A ladder rung can land right on the side of a snake robot's joint, where wires come out. Design the cover for that spot.

Origin at the joint's centre; z is the joint axis, x the body line toward the tail.
- It sits on a metal arm, 26 mm wide, outer face at z = 21.2, with M2 threads through its 2 mm at x = 15, y ±8.
- Screw heads 3.8 mm across stand 2 mm high on the arm at x ±3.1, y ±7.4; pins 2 mm across stand equally high at x = 0, y ±8, and must not work out.
- Wires, 5 mm wide, leave on the axis and run toward +x, up to z = 24.9.
- The body's surface is a 28 mm radius tube that ends in a ball; the cover continues it.
- The neighbour's cheek swings 16.8 mm from the axis, and the next shell starts at x = 21.5.
- Load: 110 N inward.
- Quantity: 140 a year.

The rung's 110 N must reach the arm without touching the wires. The cover therefore stands on the arm on both sides of a 7.6 mm wide channel, whose roof is at z = 25.3. That leaves 0.4 mm over the wires and 2.7 mm of plastic above them.

I print it in ABS, sole down, so the domed face needs no support. The rim does: it juts 3.3 mm past the sole, 0.8 mm above the bed. It is solid, because a rung would crush sparse infill under the roof. I expect about 23 MPa there, to be confirmed by a press test.

A shallow pocket to z = 23.6 clears the screw heads by 0.4 mm, and its ceiling keeps the two pins from working out. The outline is a 16 mm round, 0.8 mm inside the cheek's sweep, and ends at x = 21.

Two sunk M2 × 5 screws seat at z = 24.2. They pass 3 mm of plastic and use the arm's full 2 mm of thread.

CAD program (CadQuery, mm):

```python
"""Ear cover."""

import math
import cadquery as cq

BODY_R = 28
SLIP = 0.3  # between a printed face and what it goes over
M2_BORE = 4.4
M2_LOOSE = 2.4
DISC_PCD = 16
DISC_SPAN = 38
IDLER_IN = 0.4
DISC_Z = (DISC_SPAN + IDLER_IN) / 2
DISC_HOLES = [(DISC_PCD / 2 * math.cos(a), DISC_PCD / 2 * math.sin(a)) for a in (math.radians(22.5 + 45 * i) for i in range(8))]
ARM_HOLES = [p for p in DISC_HOLES if abs(p[1]) > abs(p[0])]
SHEET = 2
ARM_W = 26
ARM_Z = DISC_Z + SHEET
EAR_R = 16
EAR_END = 21
EAR_Z = 22
EAR_SOLE_R, EAR_POCKET_Z = ARM_W / 2 - SLIP, 23.6  # it stands on the arm, to each side of the wires
WAY_W, WAY_Z = 7.6, 25.3  # the wires' way under the cover
EAR_SCREW_X, EAR_SCREW_Y, EAR_SEAT_Z = 15, 8, 24.2
SIDES = (1, -1)


def capsule(start, radius):
    """Half section of a tube that runs from start to the joint's axis and ends there in a ball."""
    mid = radius * math.sqrt(0.5)
    return (
        cq.Workplane("XY")
        .moveTo(radius, 0)
        .lineTo(start, 0)
        .lineTo(start, radius)
        .lineTo(0, radius)
        .threePointArc((mid, mid), (radius, 0))
        .close()
    )


def tongue(radius, bottom, top):
    """Plate from the ear's end to the joint's axis, with a round end there."""
    return (
        cq.Workplane("XY", origin=(0, 0, bottom))
        .moveTo(end, -radius)
        .lineTo(end, radius)
        .lineTo(0, radius)
        .threePointArc((-radius, 0), (0, -radius))
        .close()
        .extrude(top - bottom)
    )


end = EAR_END

body = capsule(-end, BODY_R).revolve(360, (0, 0, 0), (1, 0, 0)).mirror("YZ")
cover = body.intersect(tongue(EAR_R, EAR_Z, EAR_Z + BODY_R))
cover = cover.union(tongue(EAR_SOLE_R, ARM_Z, EAR_Z))  # sole
cover = cover.cut(tongue(WAY_W / 2, ARM_Z, WAY_Z))

# room for the heads of the arm screws
pocket = (
    cq.Workplane("XY", origin=(0, 0, ARM_Z))
    .box(
        2 * ARM_HOLES[0][0] + M2_BORE + SLIP,
        2 * ARM_HOLES[0][1] + M2_BORE + SLIP,
        EAR_POCKET_Z - ARM_Z,
        centered=(True, True, False),
    )
    .edges("|Z")
    .fillet(M2_BORE / 2)
)
cover = cover.cut(pocket)

cover = (
    cover.copyWorkplane(cq.Workplane("XY", origin=(0, 0, BODY_R)))
    .pushPoints([(EAR_SCREW_X, s * EAR_SCREW_Y) for s in SIDES])
    .cboreHole(M2_LOOSE, M2_BORE, BODY_R - EAR_SEAT_Z, BODY_R)
)

result = cover
```
